Job: guide the push rod of a swivelling linear actuator, and tie the actuator to its swivel bearing. All positions are along the axis from the bearing's centre, forward positive.

The bearing's inner ring has a 15 mm bore and runs from -6 to 6. Behind it sits the motor's carrier, with an M14 × 1 thread from -6 to -20 and a 12.5 mm bore, true to the motor, from -22 to -33.5. The inner ring must end up clamped against that carrier.

The rod is 9.44 mm across, and its tail comes forward to 29 at full stroke. A dog-point screw, M5 × 0.5 with a 6.5 mm head, keeps it from turning. It stands at 42.5, and its head must seat 8.2 mm from the axis.

A fixed collar with a 22 mm bore reaches forward to 11, and the sleeve swings 5.4° inside it. A sensor reads a magnet in the rod from outside the tail. Thrust is 220 N at most. Build 10 a year.

One turned piece does both jobs. Its M14 × 1 thread draws an 18 mm shoulder against the inner ring and clamps it on the motor's carrier. A thread alone centres poorly, so a plain 12.48 mm tail runs on to -30, and 8 mm of it lies in the true bore.

The 9.5 mm bore is reamed right through, with 0.06 mm of clearance on the rod. The front end is at 48, so 19 mm of rod, two diameters, stays guided at full stroke. Tilted 5.4°, the 18 mm body still clears the collar by 0.9 mm.

The material is 303 stainless, since ordinary steel would shield the magnet. At the thread's relief the wall is 1.5 mm, about 52 mm² of section, so 220 N adds only 4 MPa.

A flat-bottomed 7 mm spot face sets the dog-point screw's depth. Four 2 mm holes in the front face take a pin driver, so no flats are needed on the body.

The part in OpenSCAD (millimetres):

```openscad
// Guide sleeve. Guides the rod. Its M14 x 1 thread draws it into the motor's carrier (the nose) and clamps the swivel bearing's inner ring, and its plain tail centres it on the motor. Stainless, so that the field of the rod's magnet passes.

$fn = 96;
eps = 0.01;

LEAD_IN = 0.4;
PLAY = 0.04;  // half of it comes off the diameters of the journal and the tail
SWIVEL_BORE = 15;
SWIVEL_INNER_W = 12;
NOSE_THREAD_D = 14;
NOSE_THREAD_PITCH = 1;
NOSE_PILOT_D = 12.5;
SLEEVE_D = 18;
SLEEVE_END = 48;
SLEEVE_BORE = 9.5;
SLEEVE_BORE_LEAD_IN = 0.3;
SLEEVE_TAIL = -30;
SLEEVE_THREAD_START = -18;
SLEEVE_RELIEF = 2;
DRIVE_HOLE_D = 2;  // for a tubular pin driver
DRIVE_HOLE_DEPTH = 3;
KEY_X = 42.5;
KEY_HEAD_D = 6.5;
KEY_SEAT = 8.2;
KEY_THREAD_D = 5;

NOSE_FACE = -SWIVEL_INNER_W / 2;
SLEEVE_THREAD_END = NOSE_FACE - SLEEVE_RELIEF + 0.5;
SLEEVE_RELIEF_D = NOSE_THREAD_D - 1.5 * NOSE_THREAD_PITCH;
SLEEVE_JOURNAL_D = SWIVEL_BORE - PLAY / 2;
SLEEVE_PILOT_D = NOSE_PILOT_D - PLAY / 2;

// Points (x, radius)
SLEEVE_OUTSIDE = [
    [SLEEVE_TAIL, SLEEVE_PILOT_D / 2 - LEAD_IN],
    [SLEEVE_TAIL + LEAD_IN, SLEEVE_PILOT_D / 2],
    [SLEEVE_THREAD_START, SLEEVE_PILOT_D / 2],
    [SLEEVE_THREAD_START + 0.75, NOSE_THREAD_D / 2],
    [SLEEVE_THREAD_END, NOSE_THREAD_D / 2],
    [SLEEVE_THREAD_END, SLEEVE_RELIEF_D / 2],
    [SLEEVE_THREAD_END + SLEEVE_RELIEF, SLEEVE_RELIEF_D / 2],
    [SLEEVE_THREAD_END + SLEEVE_RELIEF, NOSE_THREAD_D / 2],
    [NOSE_FACE + 1, SLEEVE_JOURNAL_D / 2],
    [-NOSE_FACE, SLEEVE_JOURNAL_D / 2],
    [-NOSE_FACE, SLEEVE_D / 2],
    [SLEEVE_END - 0.5, SLEEVE_D / 2],
    [SLEEVE_END, SLEEVE_D / 2 - 0.5],
];
SLEEVE_INSIDE = [
    [SLEEVE_END, SLEEVE_BORE / 2 + SLEEVE_BORE_LEAD_IN],
    [SLEEVE_END - SLEEVE_BORE_LEAD_IN, SLEEVE_BORE / 2],
    [SLEEVE_TAIL + SLEEVE_BORE_LEAD_IN, SLEEVE_BORE / 2],
    [SLEEVE_TAIL, SLEEVE_BORE / 2 + SLEEVE_BORE_LEAD_IN],
];

// A solid of revolution about the x axis, through points (x, radius).
module turned(points) {
    rotate([0, 90, 0])
        rotate_extrude()
            polygon([for (p = points) [p[1], p[0]]]);
}

// A hole down from the origin.
module drilled(d, depth) {
    translate([0, 0, -depth])
        cylinder(d = d, h = depth + eps);
}

difference() {
    turned(concat(SLEEVE_OUTSIDE, SLEEVE_INSIDE));

    translate([SLEEVE_END, 0, 0])
        rotate([0, 90, 0])
            for (k = [0:3])
                rotate(45 + 90 * k)
                    translate([(SLEEVE_D + SLEEVE_BORE) / 4, 0, 0])
                        drilled(DRIVE_HOLE_D, DRIVE_HOLE_DEPTH);

    translate([KEY_X, -SLEEVE_D / 2, 0])
        rotate([90, 0, 0]) {
            drilled(KEY_HEAD_D + 0.5, SLEEVE_D / 2 - KEY_SEAT);
            drilled(KEY_THREAD_D, SLEEVE_D / 2);
        }
}
```
